A holding brake squeezes its disc against a fixed plate, which is the piece wanted here. The datum is the plate's friction face; the disc lies behind it.

- Lining: a ring from 58 to 77 mm across, pressed on with 504 N. The plate takes half the brake's torque, 4.3 N m.
- Support: three posts on an 88 mm circle, 120° apart, each ending in a 10 mm shim on the friction face's plane. M5 screws come from the front, with heads 9.5 mm across and 2.75 mm high.
- The hub inside is 41.6 mm across and turns.
- A spinning rotor lies 8.4 mm in front of the friction face; the screw heads must clear it too.
- The brake enters through a 106 mm opening. The plate then sits inside the stator's winding, whose insulating papers leave a circle 101 mm across.
- 5,000 a year.

A flat ring does the job, so I stamp it from S235 and grind it flat for the lining.

It is 3.8 mm thick. With the screw heads it takes up 6.55 mm of the 8.4 mm in front of the friction face, which leaves 1.85 mm to the rotor. The bore is 50 mm: about 4 mm clear of the hub all round, and 4 mm inside the lining's edge. The outside is 98 mm, which passes the opening with 4 mm on each side, stays 1.5 mm clear of the winding's papers and gives the shims a full seat inward of the screws.

The screws go through slots 5.5 mm wide that are open at the rim. A closed hole would leave a strip of only 49 - 44 - 2.75 = 2.25 mm, thinner than the plate and easily torn in piercing. Friction under the clamped screws takes the torque.

The model, in FreeCAD:

```python
"""Brake plate. Its front, under the screw heads, lies on z = 0; the friction face is at z = BRAKE_PLATE_T."""

import math
import FreeCAD as App
import Part
from FreeCAD import Vector

BRAKE_D = 98
BRAKE_BORE = 50
BRAKE_PCD = 88
POST_ANGLES = [22.5, 142.5, 262.5]
BRAKE_PLATE_T = 3.8
CLEAR = {3: 3.4, 4: 4.5, 5: 5.5, 6: 6.6}


def polar(r, angle):
    return Vector(r * math.cos(math.radians(angle)), r * math.sin(math.radians(angle)), 0)


def post_notches(width):
    """Open slots at the rim, round the three posts: (from, to) of each."""
    return [(polar(BRAKE_PCD / 2, a), polar(BRAKE_D / 2 + width / 2, a)) for a in POST_ANGLES]


def notch(inner, outer, width, thickness):
    """A slot with a round inner end; its square outer end lies beyond the rim."""
    along = (outer - inner).normalize() * (width / 2)
    side = Vector(-along.y, along.x, 0)
    a, b, c, d = inner - side, outer - side, outer + side, inner + side
    profile = Part.Wire([
        Part.LineSegment(a, b).toShape(),
        Part.LineSegment(b, c).toShape(),
        Part.LineSegment(c, d).toShape(),
        Part.Arc(d, inner - along, a).toShape(),
    ])
    return Part.Face(profile).extrude(Vector(0, 0, thickness))


width = CLEAR[5]
thickness = BRAKE_PLATE_T

# The seam of the rim falls in the first notch
plate = Part.makeCylinder(BRAKE_D / 2, thickness).rotated(Vector(0, 0, 0), Vector(0, 0, 1), POST_ANGLES[0])
plate = plate.cut(Part.makeCylinder(BRAKE_BORE / 2, thickness))
for inner, outer in post_notches(width):
    plate = plate.cut(notch(inner, outer, width, thickness))

result = plate.removeSplitter()
Part.show(result)
```
